This is the chest of a standing robot figure: a visible cover that carries no structure, wiped daily, 100 a year. Heights are from the floor, other sizes from the neck's axis. At 830 mm height the torso is 176 mm to each side and 161 forward, at 1,040 mm 149 and 137, and at 1,175 mm 104 and 108. It meets a removable back cover in the plane through the neck's axis. Below, it overlaps a waist band 169 mm to each side that ends 852 mm up; above, it ends under a collar whose flat top has its underside at 1,194 mm. A screen housing sits on the chest, centred 1,031 mm up. Four 4.2 mm screws from inside hold it, 97 mm to each side at 1,016 and 1,046 mm height, and its cables, with a plug up to 22 mm wide, pass behind its middle. A 9.7 mm microphone looks out in the middle at 1,158 mm. A printed yoke, bonded inside the shell, stands on the robot's mast and holds the chest there. Its two tails reach down behind the screen housing's screws, whose 8 mm heads bear on them and not on the shell.

A large, smooth, double-curved skin without load, at 100 a year, is work for vacuum forming. I use ABS, 3 mm thick, which takes paint and knocks. An injection mould of this size would never pay, and printing would need much sanding for a visible face.

The shell covers the front half only and leans in by 2 degrees from the seam, so that it draws straight off its tool. It stops 0.2 mm short of the middle plane, which leaves a fine, even joint with the back cover. It runs from 830 mm, where it overlaps the waist band by 22 mm, to 1,190 mm, hidden under the collar.

All openings are round, so a drilling jig makes them without routing. The four screw holes are 10 mm for 4.2 mm screws, since a formed shell never comes out exactly to size; the housing hides them. A 25 mm hole passes the cables with their plug, and a 9.9 mm hole fits the microphone.

The part in CadQuery (millimetres):

```python
"""Torso front."""

import math
import cadquery as cq

TORSO = ((830, 176, 161, 161, 2.3, 2.3), (900, 170, 155, 152, 2.35, 2.35), (966, 162, 147, 143, 2.45, 2.4),
         (1040, 149, 137, 131, 2.55, 2.45), (1100, 134, 126, 119, 2.6, 2.45), (1145, 119, 118, 108, 2.6, 2.4),
         (1175, 104, 108, 96, 2.5, 2.3), (1197, 85, 89, 79, 2.35, 2.2))
DRAFT = math.tan(math.radians(2))  # each half leans in from the side seam
WALL = 3
SEAM = 0.2  # each half ends this far from the middle plane
TORSO_FOOT = 830
TORSO_TOP = 1190
SCREEN_AT = (0, -157, 1031)
CHEST_SCREWS = [(x, SCREEN_AT[2] + z) for x in (-97, 97) for z in (-15, 15)]
CHEST_HOLE, CHEST_CABLE_D = 10, 25
MIC_Z = 1158
MIC_D = 9.7
FAR = 2000


def row_at(rows, z):
    """The sizes at any height, on smooth curves through the rows."""
    def rate(i):
        a, b = rows[max(i - 1, 0)], rows[min(i + 1, len(rows) - 1)]
        return [(v - u) / (b[0] - a[0]) for u, v in zip(a, b)]

    k = min(max(sum(r[0] <= z for r in rows) - 1, 0), len(rows) - 2)
    h = rows[k + 1][0] - rows[k][0]
    t = (z - rows[k][0]) / h
    if not 0 <= t <= 1:
        end = k + (t > 1)
        return [v + r * (z - rows[end][0]) for v, r in zip(rows[end], rate(end))]
    return [(1 + 2 * t) * (1 - t) ** 2 * a + t * (1 - t) ** 2 * h * p + t * t * (3 - 2 * t) * b + t * t * (t - 1) * h * q
            for a, b, p, q in zip(rows[k], rows[k + 1], rate(k), rate(k + 1))]


def skin_point(rows, side, z, turn):
    """A point of the front (side -1) or back (1); turn runs from -90 at the right seam to 90 at the left."""
    _, half, *sizes = row_at(rows, z)
    deep, full = sizes[side > 0], sizes[2 + (side > 0)]
    s, c = math.sin(math.radians(turn)), math.cos(math.radians(turn))
    r = (abs(s) ** full + abs(c) ** full) ** (-1 / full)
    return cq.Vector((half - DRAFT * deep * r * c) * r * s, side * deep * r * c, z)


def skin_normal(rows, side, z, turn):
    across = skin_point(rows, side, z, turn + 0.01) - skin_point(rows, side, z, turn - 0.01)
    up = skin_point(rows, side, z + 0.1, turn) - skin_point(rows, side, z - 0.1, turn)
    return (up.cross(across) * side).normalized()


def skin_spot(rows, side, x, z):
    """The point on the skin, and the way out, where the skin lies at x and z."""
    low, high = -90, 90
    for _ in range(30):
        turn = (low + high) / 2
        low, high = (turn, high) if skin_point(rows, side, z, turn).x < x else (low, turn)
    return skin_point(rows, side, z, turn), skin_normal(rows, side, z, turn)


def skin_curve(rows, side, z, depth):
    """The level curve at z that lies a depth under the skin, from seam to seam."""
    points = []
    for turn in range(-90, 91, 6):
        source = z
        for _ in range(3):
            source = z + depth * skin_normal(rows, side, source, turn).z
        p = skin_point(rows, side, source, turn) - skin_normal(rows, side, source, turn) * depth
        points.append(cq.Vector(p.x, p.y * (abs(turn) < 90), z))
    return cq.Edge.makeSpline(points, parameters=list(range(len(points))))


def skin_levels(rows):
    heights = [r[0] for r in rows]
    inner = [a + (b - a) * k / 2 for a, b in zip(heights, heights[1:]) for k in (0, 1)]
    return [heights[0] - 20, *inner, heights[-1], heights[-1] + 10]


def skin(rows, depth):
    """The solid whose face lies a depth under the skin."""
    wires = [cq.Wire.assembleEdges([skin_curve(rows, side, z, depth) for side in (-1, 1)]) for z in skin_levels(rows)]
    return cq.Workplane(obj=cq.Solid.makeLoft(wires))


def chest_holes():
    """Point on the skin, way out and diameter of the holes behind the screen, and of the microphone's."""
    holes = [((x + math.copysign(1, x), z), CHEST_HOLE) for x, z in CHEST_SCREWS] + [(SCREEN_AT[::2], CHEST_CABLE_D), ((0, MIC_Z), MIC_D + 0.2)]
    return [(*skin_spot(TORSO, -1, *spot), d) for spot, d in holes]


front_zone = cq.Workplane("XY", origin=(0, -FAR, TORSO_FOOT)).box(
    2 * FAR, FAR - SEAM, TORSO_TOP - TORSO_FOOT, centered=(True, False, False)
)
front = skin(TORSO, 0).intersect(front_zone).cut(skin(TORSO, WALL))

for point, way, d in chest_holes():
    peg = cq.Workplane(cq.Plane(origin=point - way * 10, normal=way)).circle(d / 2).extrude(20)
    front = front.cut(peg)

result = front
```
